Operators lift a machine's ABS top cover by a grip below its console, with their fingers through an opening in the cover's front. Behind that opening a gantry moves, as near as y 68, and this piece has to keep fingers and gantry apart. Measure y from the cover's outer face, x from the console's middle and z from the floor. The cover is 4 thick. Its opening runs from x -45 to 75 and up from z 1212, and joins the console's cut-out, x ±119, at z 1236. The console is 232 wide; its underside lies at z 1247 at the front and falls by 13.2° toward the back, and its lower corners are rounded by 9. It moves with the cover. The piece carries no lifting load. Annual quantity: 1,800.

Bent fingers need depth more than height. I make a tray with floor, sides and back wall, 30 deep behind the cover, with its floor level with the opening's lower edge at z 1212. It is as wide as the console's cut-out, so it also shuts the slit under the console. Its top edge slopes by 15° under the console, at a gap of 2.5 in front and 3.5 at the back wall, too narrow for a finger. At the console's rounded lower corners the gap grows to about 8, which lets in a fingertip, but not as far as the gantry. The back wall ends at y 37, which leaves 31 to the gantry.

At 1,800 a year a small mould pays. ABS bonds to the cover with solvent, by a flange 12 wide at the sides and 4 below. Walls are 3 thick with 1° of draft toward the back, so the tool opens straight, without slides.

CAD program (CadQuery, mm):

```python
"""Grip pocket. Floor, sides and back wall of the finger room: they shut it, and the slit under the console, against the gantry."""

import cadquery as cq

MOULD_WALL = 3
DRAFT = 1
HOOD_T = 4
CONSOLE_HALF = 116
CONSOLE_TILT = 15
CONSOLE_Z = 1247
GRIP_Z, GRIP_DEPTH, GRIP_GAP = 1212, 34, 2.5  # the finger room's floor and back wall, and the gap under the console's front
YOKE_GAP = CONSOLE_HALF + 3
TOP = CONSOLE_Z + 10


def upright(half, low, radius):
    """A rounded rectangle from low to TOP, on the cover's inner face and looking back."""
    outline = cq.Sketch().rect(TOP - low, 2 * half).vertices().fillet(radius)
    return cq.Workplane("ZX", origin=(0, HOOD_T, (low + TOP) / 2)).placeSketch(outline)


def drafted(half, low, end, radius, blend):
    """Narrows from the cover's inner face to end by the draft; blend rounds the end's edges."""
    return (
        upright(half, low, radius)
        .extrude(end - HOOD_T, taper=DRAFT)
        .faces(">Y")
        .edges()
        .fillet(blend)
    )


def grip_pocket_form():
    """Its top follows the console's underside."""
    half, low = YOKE_GAP + MOULD_WALL, GRIP_Z - MOULD_WALL
    flange = upright(half + 12, low - 4, 4).extrude(MOULD_WALL)
    console = (
        cq.Workplane("XY", origin=(0, 0, CONSOLE_Z))
        .transformed(rotate=(-CONSOLE_TILT, 0, 0))
        .workplane(offset=-GRIP_GAP)
        .rect(3 * half, 200)
        .extrude(60)
    )
    return (
        drafted(half, low, GRIP_DEPTH + MOULD_WALL, 6, MOULD_WALL + 1.5)
        .union(flange)
        .cut(console)
    )


result = grip_pocket_form().cut(drafted(YOKE_GAP, GRIP_Z, GRIP_DEPTH, 3, 1.5))
```
